Job: end the steering travel of a hand-steered drive wheel at ±90°.

- Datum: the steering axis and the top face of a 5 mm sprocket that turns with the wheel.
- The sleeve stands on the sprocket, 62 mm ahead of the axis when steering straight. An M10 × 40 cap screw with a lock nut 11.4 mm high holds it through an 11 mm hole.
- Fixed stops: the edges of two upright 6 mm plates, 60 to 66 mm left and right of the axis. Their flat stop faces look forward, 9 mm behind the axis, and begin 10 mm above the sprocket.
- Above the sleeve's path is a fixed edge, 37 mm over the sprocket. The screw's head is 10 mm high.
- Load: 44 N m about the steering axis.
- Splash water and grease; 600 a year.

At 90° the sleeve's centre lies level with the steering axis, and the stop face is 9 mm behind it. An outside diameter of 18 mm therefore sets the lock angle directly. A round sleeve also meets left and right stops alike, however it is turned on its screw.

The force is 44 / 0.062 = 710 N. The sleeve takes it, and the clamped screw holds the sleeve to the sprocket.

Its length of 22 mm is bounded from both sides. The stop faces begin at 10 mm, so about 11 mm of sleeve bears on them. With the screw's head the stack is 32 mm high, 5 mm under the fixed edge. Sleeve and sprocket use 27 mm of the 40 mm screw, which leaves enough for the lock nut.

It is cut from 18 mm bright S235 bar, drilled 10.2, chamfered 0.5 mm at both ends and zinc-plated. The bar's own surface is the stop face.

The part in build123d (millimetres):

```python
"""Stop sleeve. The z axis is the sleeve's own, 62 from the steering axis; z = 0 is the sprocket's top face."""

from build123d import *

HANG = (Align.CENTER, Align.CENTER, Align.MAX)
Z = Vector(0, 0, 1)
STOP_D = 18
STOP_H = 22


def outline(*corners):
    """A face through corners (u, v) or (u, v, radius)."""
    with BuildSketch(mode=Mode.PRIVATE) as shape:
        Polygon(*[c[:2] for c in corners], align=None)
        for c in corners:
            if len(c) > 2 and c[2]:
                fillet(shape.vertices().sort_by_distance(Vector(c[0], c[1], 0))[0], c[2])
    face = shape.sketch.face()
    return face if face.normal_at().Z > 0 else -face


def lift(place, by):
    return place * Pos(0, 0, by)


def turned(*corners, mode=Mode.ADD):
    """Revolves the corners (r, z) or (r, z, radius) about z."""
    revolve(Plane.XZ * outline(*corners), Axis.Z, mode=mode)


def stepped(z, *steps, mode=Mode.ADD):
    """Revolves a stepped round from z upward; each step is (diameter, up to z)."""
    corners = [(0, z)]
    for d, top in steps:
        corners += [(d / 2, z), (d / 2, top)]
        z = top
    turned(*corners, (0, z), mode=mode)


def rims(part, *circles):
    """The circular edges round z with these (diameter, z)."""
    return [e for e in part.edges().filter_by(GeomType.CIRCLE) if any(abs(2 * e.radius - d) < 0.01 and (e.arc_center - Z * z).length < 0.01 for d, z in circles)]


def holes(places, d, depth, over=0):
    """Holes from each place down its z axis."""
    with Locations(*[lift(p, over) for p in places]):
        Cylinder(d / 2, depth + over, align=HANG, mode=Mode.SUBTRACT)


def holes_z(points, d, z0, z1):
    holes([Pos(x, y, z1) for x, y in points], d, z1 - z0)


with BuildPart() as sleeve:
    stepped(0, (STOP_D, STOP_H))
    holes_z([(0, 0)], 10.2, 0, STOP_H)
    chamfer(rims(sleeve.part, (STOP_D, 0), (STOP_D, STOP_H)), 0.5)

result = sleeve.part
```
